This white panel closes the top of a robot mower's floating hood and frames the fixed console. Measured from the lawn under the drive axle (x forward, y left, z up), its border drops into a 2 mm rebate through (-130, ±116, 230), (5, ±152, 241), (122, ±159, 213), (222, ±156, 179) and (332, ±103, 160), and ends there beside the nose insert. The hood has 3.3 mm holes, reached from below, at (-90, ±113, 232), (-30, ±126, 239), (30, ±126, 239) and (222, ±118, 179), and posts with 3.35 mm holes at (279, ±84, 187), reached from above. In front the panel meets this insert, 198 mm wide, whose top is at z 177 and reaches forward to x 346 in the middle. The console is 148 mm wide at x -50, 92 at x 50, ends at x 86 and lies below z 241 ahead of x 79; the hood moves 7 mm round it, and 9.5 mm rearward. Sun, rain and hands act on it; 20,000 a year.

The panel is a large show face in full sun, so I mould it in ASA, which keeps its colour without paint. The wall is 3 mm. Eight bosses underneath, with 2.3 mm pilot holes, take screws from below. Only the two front screws show, sunk in wells.

The opening stays clear of the console. Its edge is 82 mm from the middle at x -42, where the console reaches 74, so the 7 mm of float fits. In front the edge is at x 94, only 8 mm ahead of the console's foot. But its underside is at z 245, above the sloping console there, so the hood can still travel 9.5 mm.

The top falls away from its middle line by 0.0009 y², which is 15 mm at y 130, so rain runs off. A raised disc for the badge is hollowed from behind, which avoids a thick spot that would sink. A notch at the nose drops over the insert.

The part in build123d (millimetres):

```python
"""Top panel."""

import math
from functools import cache
from itertools import accumulate
from build123d import *

def both(places):
    """The places on the left side, and their mirror images."""
    return [(p[0], side * p[1], *p[2:]) for p in places for side in SIDES]


LEAN = math.tan(math.radians(0.6))  # draft of bosses, ribs and bores
SIDES = (-1, 1)
UP = Vector(0, 0, 1)
BIG_CLEAR = 4.6
SMALL_PILOT = 2.3
SMALL_BOSS = 6.4
SKIN = 3
REBATE = 2
HOOD_LINES = [  # skirt top, waist, shoulder, border of the top panel, inner edge of the deck under it
    ((-213, 0, 114), (-201, 0, 166), (-188, 0, 213), (-168, 0, 223), (-161, 0)),
    ((-212, 56, 115), (-200, 54, 166), (-187, 52, 213), (-167, 43, 223), (-160, 41)),
    ((-207, 112, 119), (-196, 108, 166), (-184, 103, 212), (-159, 78, 225), (-152, 72)),
    ((-193, 160, 129), (-186, 156, 166), (-177, 148, 210), (-145, 100, 228), (-138, 87)),
    ((-172, 191, 144), (-169, 188, 166), (-163, 177, 207), (-130, 116, 230), (-123, 93)),
    ((-153, 202, 149), (-151, 199, 166), (-145, 186, 209), (-112, 131, 231), (-106, 98)),
    ((-117, 208, 148), (-116, 205, 163), (-108, 189, 217), (-86, 141, 232), (-82, 102)),
    ((-50, 210, 135), (-50, 207, 158), (-45, 190, 226), (-40, 149, 237), (-40, 113)),
    ((0, 211, 128), (0, 208, 154), (0, 190, 229), (5, 152, 241), (5, 116)),
    ((40, 211, 124), (40, 208, 151), (30, 190, 229), (48, 152, 239), (48, 116)),
    ((70, 211, 121), (70, 208, 149), (52, 190, 221), (72, 153, 236), (72, 118)),
    ((123, 209, 116), (120, 206, 145), (115, 190, 190), (122, 159, 213), (122, 120)),
    ((175, 202, 108), (172, 199, 141), (170, 189, 161), (168, 165, 190), (166, 112)),
    ((197, 198, 105), (195, 195, 139), (194, 187, 148), (186, 164, 185), (184, 108)),
    ((234, 192, 99), (232, 189, 135), (230, 182, 137), (222, 156, 179), (215, 94)),
    ((286, 180, 94), (284, 176, 130), (280, 168, 132), (272, 143, 171), (250, 68)),
    ((330, 162, 91), (327, 158, 129), (321, 150, 130), (308, 127, 165), (280, 60)),
    ((360, 126, 90), (356, 124, 128), (347, 117, 129), (332, 103, 160), (306, 56)),
    ((374, 64, 90), (369, 63, 128), (359, 61, 129), (347, 58, 157), (330, 38)),
    ((378, 0, 90), (373, 0, 128), (363, 0, 129), (351, 0, 156), (339, 0)),
]
HORN = 4  # the station at which the top panel begins
PANEL_LINES = [  # brow, foot of the centre field, crest round the console, lip of the opening
    ((-130, 108), (-130, 101), (-130, 94), (-130, 85, 231)),
    ((-109, 117), (-109, 106), (-109, 96), (-109, 84, 236)),
    ((-84, 123), (-83, 108), (-83, 97), (-83, 84, 238)),
    ((-40, 129), (-40, 110), (-42, 96), (-42, 82, 241)),
    ((5, 131), (2, 110), (-6, 89), (-8, 77, 245)),
    ((47, 131), (42, 108), (23, 78), (19, 68, 247)),
    ((72, 131), (67, 105), (40, 70), (36, 60, 247)),
    ((120, 132), (112, 96), (59, 59), (54, 50, 247)),
    ((165, 134), (155, 85), (74, 49), (67.5, 41, 247)),
    ((183, 134), (172, 80), (80, 44), (73, 37, 247)),
    ((219, 130), (201, 71), (88, 36), (80, 30.5, 247)),
    ((267, 121), (235, 58), (96, 27), (86.5, 23, 247)),
    ((302, 111), (256, 46), (100, 20), (90, 17, 247)),
    ((325, 94), (268, 33), (103, 13), (92, 11.5, 247)),
    ((339, 54), (275, 17), (104.5, 7), (93.5, 6, 247)),
    ((344, 0), (277, 0), (105, 0), (94, 0, 247)),
]
SPINE = [(-130, 242), (-109, 255), (-75, 261), (-41, 266), (-7, 267.5), (26, 267.5), (49, 265.5), (72, 262), (95, 257), (130, 247.5), (165, 237.5), (205, 225.5), (270, 206.5), (305, 197), (350, 185)]
CROWN, FIELD_RISE = 0.0009, 1.5  # the top falls by CROWN y^2 from its spine; the centre field stands proud
BADGE_X, BADGE_D, BADGE_RISE = 219, 68, 3
NOSE_OPENING = [(44, 138), (69, 159), (100, 160), (99, 177)]  # half of it: y, z
PANEL_NOTCH = [(101, 143), NOSE_OPENING[-1]]  # the top panel drops over the insert
NOSE_BACK, PANEL_NOSE = 318, 345.6
PANEL_SCREWS = [(-90, 113, 232), (-30, 126, 239), (30, 126, 239), (222, 118, 179)]
WELL_X, WELL_Y, WELL_Z = 279, 84, 187  # the two screws that show in the top panel


def post(x, y, root, tip, d, lean=LEAN):
    """A boss or core pin along z: d across at its tip, and wider toward its root."""
    way, length = math.copysign(1, root - tip), abs(root - tip)
    place = Plane((x, y, tip), z_dir=(0, 0, way))
    return Solid.make_cone(d / 2, d / 2 + lean * length, length, place) if lean else Solid.make_cylinder(d / 2, length, place)


def pilot(x, y, mouth, end, d):
    """A cored hole, d across at its mouth."""
    return post(x, y, mouth, end, d - 2 * LEAN * abs(end - mouth))


def block(x0, x1, y0, y1, z0, z1):
    return Solid.make_box(abs(x1 - x0), abs(y1 - y0), abs(z1 - z0), Plane((min(x0, x1), min(y0, y1), min(z0, z1))))


def turned(profile, x=0.0, y=0.0):
    """The body of revolution of (r, z) points about an upright axis; a third number is that corner's radius."""
    face = Face(Wire.make_polygon([(x + r, y, z) for r, z, *_ in profile]))
    for r, z, radius in (point for point in profile if len(point) > 2):
        face = face.fillet_2d(radius, face.vertices().sort_by_distance((x + r, y, z))[:1])
    return Solid.revolve(face, 360, Axis((x, y, 0), (0, 0, 1)))


def grown(points, by):
    """A counter-clockwise polygon with each side moved outward."""
    out = []
    for a, p, b in zip([points[-1], *points], points, [*points[1:], points[0]]):
        m, n = ((Vector(*v) - Vector(*u)).normalized().cross(UP) for u, v in ((a, p), (p, b)))
        out.append(Vector(*p) + (m + n) * (by / (1 + m.dot(n))))
    return out


def prism(points, plane, start, end):
    return Solid.extrude(Face(Wire.make_polygon([plane.from_local_coords((u, v, start)) for u, v in points])), plane.z_dir * (end - start))


STATIONS = [0, *accumulate(math.dist(a[0][:2], b[0][:2]) for a, b in zip(HOOD_LINES, HOOD_LINES[1:]))]


def through(knots, values, t, calm=True, ends=(None, None)):
    """The value at t of a cubic through the values; a calm one never overshoots them."""
    rates = [(b - a) / (v - u) for a, b, u, v in zip(values, values[1:], knots, knots[1:])]
    spans = [v - u for u, v in zip(knots, knots[1:])]
    inner = [(2 * p * q / (p + q) if p * q > 0 else 0) if calm else (p * k + q * h) / (h + k) for p, q, h, k in zip(rates, rates[1:], spans, spans[1:])]
    slopes = [rates[0] if ends[0] is None else ends[0], *inner, rates[-1] if ends[1] is None else ends[1]]
    i = max([0, *(k for k in range(len(spans)) if knots[k] <= t)])
    s, h = (t - knots[i]) / spans[i], spans[i]
    return (1 + 2 * s) * (1 - s) ** 2 * values[i] + s * (1 - s) ** 2 * h * slopes[i] + s * s * (3 - 2 * s) * values[i + 1] + s * s * (s - 1) * h * slopes[i + 1]


def samples(first, count):
    knots = STATIONS[first:first + count]
    return [u + (v - u) * k / n for u, v in zip(knots, knots[1:]) for n in [max(2, round((v - u) / 18))] for k in range(n)] + [knots[-1]]


def faired(rows, first=0):
    """Points along the smooth line through one column of a table of stations."""
    knots, level = STATIONS[first:first + len(rows)], tuple(0 if p[1] == 0 else None for p in (rows[0], rows[-1]))
    column = lambda k: [p[k] if k < len(p) else 0 for p in rows]
    return [Vector(through(knots, column(0), t, False, level), through(knots, column(1), t, False), through(knots, column(2), t, True, level)) for t in samples(first, len(rows))]


def heading(line, i):
    if abs(line[i].Y) < 1e-6:
        return Vector(0, 1 if i == 0 else -1, 0)
    return (line[min(i + 1, len(line) - 1)] - line[max(i - 1, 0)]).normalized()


def moved(line, out=0.0, up=0.0):
    """The line, moved outward in plan and upward."""
    return [p + UP.cross(heading(line, i)).normalized() * out + UP * up for i, p in enumerate(line)]


def behind(lines, depth):
    """The lines that lie a wall's depth behind these, mitred at each crease."""
    out = []
    for k, line in enumerate(lines):
        out.append([])
        for i, p in enumerate(line):
            ways = [lines[j + 1][i] - lines[j][i] for j in (k - 1, k) if 0 <= j < len(lines) - 1]
            m, n = (heading(line, i).cross(w).normalized() for w in (ways[0], ways[-1]))
            out[-1].append(p + (m + n) * (depth / (1 + m.dot(n))))
    return out


def between(a, b, share=0.5):
    return [p + (q - p) * share for p, q in zip(a, b)]


def blend(before, crease, after, reach):
    """Three lines that round a crease."""
    a, b = ([p + (q - p) * min(reach / (q - p).length, 0.35) for p, q in zip(crease, other)] for other in (before, after))
    return a, between(between(a, b), crease), b


def shell_of(section, knots):
    """The solid whose cross-section runs round these lines. A line is joined straight to the next; a tuple of lines is one curved strip."""
    section = [s if isinstance(s, tuple) else (s,) for s in section]
    cut = {i: section[0][0][i].X for i in (0, -1) if abs(section[0][0][i].Y) > 1e-6}  # an open end is cut square

    def curve(line):
        line = list(line)
        for i, x in cut.items():
            line[i] = Vector(x, line[i].Y, line[i].Z)
        ways = [(line[j] - line[i]) / (knots[j] - knots[i]) for i, j in ((0, 1), (-1, -2))]
        return Edge.make_spline(line, [w if i in cut else Vector(0, w.Y, 0) for i, w in zip((0, -1), ways)], parameters=knots, scale=False)
    curves = [[curve(line) for line in s] for s in section]
    faces = [Shell.make_loft([Wire(c) for c in s]).face() for s in curves if len(s) > 1]
    faces += [Face.make_surface_from_curves(a[-1], b[0]) for a, b in zip(curves, [*curves[1:], curves[0]])]
    for x in cut.values():
        rim = [e for f in faces for e in f.edges() if all(abs(v.X - x) < 1e-4 for v in e.vertices())]
        faces.append(Face(Wire.combine(rim, tol=1e-4)[0]))
    return Solid(Shell([*faces, *(f.mirror(Plane.XZ) for f in faces)])).fix()


def on_level(line, z):
    return [Vector(p.X, p.Y, z) for p in line]


def top(x, y):
    """Height of the top panel."""
    return through(*zip(*SPINE), x) - CROWN * y * y


def nose_opening(more=0.0, back=NOSE_BACK, half=NOSE_OPENING):
    return prism([tuple(p)[:2] for p in grown([*half, *((-y, z) for y, z in reversed(half))], more)], Plane.YZ, back, 460)


@cache
def panel_lines():
    """Outer and inner lines of the top panel, from its border to the lip of the console's opening."""
    border = faired([row[3] for row in HOOD_LINES])[-len(samples(HORN, len(PANEL_LINES))):]
    brow, foot, crest, lip = (faired(column, HORN) for column in zip(*PANEL_LINES))
    lay = lambda line, rise=0.0: [Vector(p.X, p.Y, top(p.X, p.Y) + rise * min(max(p.X / 120, 0), 1)) for p in line]
    step = [p + (q - p) * min(5 / (q - p).length, 0.3) for p, q in zip(foot, crest)]
    outer = [border, lay(brow), lay(between(brow, foot)), lay(foot), *(lay(between(step, crest, s), FIELD_RISE) for s in (0, 0.5, 1)), lip]
    inner = behind(outer, SKIN)
    return outer, [moved(border, -SKIN, -REBATE), *inner[1:-1], moved(lip, SKIN, -REBATE)]


@cache
def under_panel(past=0.0):
    """All that lies under the middle of the top panel's wall, and so far past its horns."""
    outer, inner = panel_lines()
    lines = [moved(outer[0], 8, -1), *(between(a, b) for a, b in zip(outer, inner)), moved(outer[-1], -4, -1)]
    lines = [on_level(moved(lines[0], 6), 140), *lines, on_level(moved(lines[-1], -6), 140)]
    knots = samples(HORN, len(PANEL_LINES))
    if past:
        lines, knots = [[line[0] - Vector(past, 0, 0), *line] for line in lines], [knots[0] - past, *knots]
    return shell_of(lines, knots)


def badge(wall):
    """The raised disc on the centre field, or the hollow under it."""
    slope = (top(BADGE_X + 30, 0) - top(BADGE_X - 30, 0)) / 60
    face = Plane((BADGE_X, 0, top(BADGE_X, 0) + FIELD_RISE + BADGE_RISE - wall), z_dir=(-slope, 0, 1))
    return Solid.make_cone(BADGE_D / 2 - wall - 1, BADGE_D / 2 - wall + 7, 12, Plane(face.origin, z_dir=-face.z_dir))


(border, brow, crown, foot, step, field, crest, lip), inner = panel_lines()
brow_blend, crest_blend = blend(border, brow, crown, 8), blend(field, crest, lip, 4)
cove = blend(inner[-1], inner[-2], inner[-3], 2)  # behind the crest
with BuildPart() as panel:
    add(shell_of([moved(border, 0.03, -REBATE), border, brow_blend, (between(brow_blend[2], crown, 0.1), crown, foot), (step, field, between(crest_blend[0], field, 0.1)), *crest_blend, lip,
                  moved(lip, -0.03, -REBATE), inner[-1], cove, *reversed(inner[2:-2]), *blend(inner[2], inner[1], inner[0], 6), inner[0]], samples(HORN, len(PANEL_LINES))))
    # Screw bosses and the wells of the two front screws
    hanging = [post(x, y, 275, z, SMALL_BOSS) - pilot(x, y, z - 1, z + 30, SMALL_PILOT) for x, y, z in both(PANEL_SCREWS)]
    hanging += [post(x, y, 215, WELL_Z, 15) for x, y in both([(WELL_X, WELL_Y)])]
    add([*(badge(0) - under_panel()).solids(), *Compound(hanging).intersect(under_panel()).solids()])
    add([nose_opening(half=PANEL_NOTCH), block(PANEL_NOSE, 360, -60, 60, 170, 190), badge(SKIN),
         *(turned([(0, WELL_Z - 1), (BIG_CLEAR / 2, WELL_Z - 1), (BIG_CLEAR / 2, WELL_Z + 3), (5, WELL_Z + 3), (5.6, 215), (0, 215)], x, y) for x, y in both([(WELL_X, WELL_Y)]))], mode=Mode.SUBTRACT)

result = panel.part
```
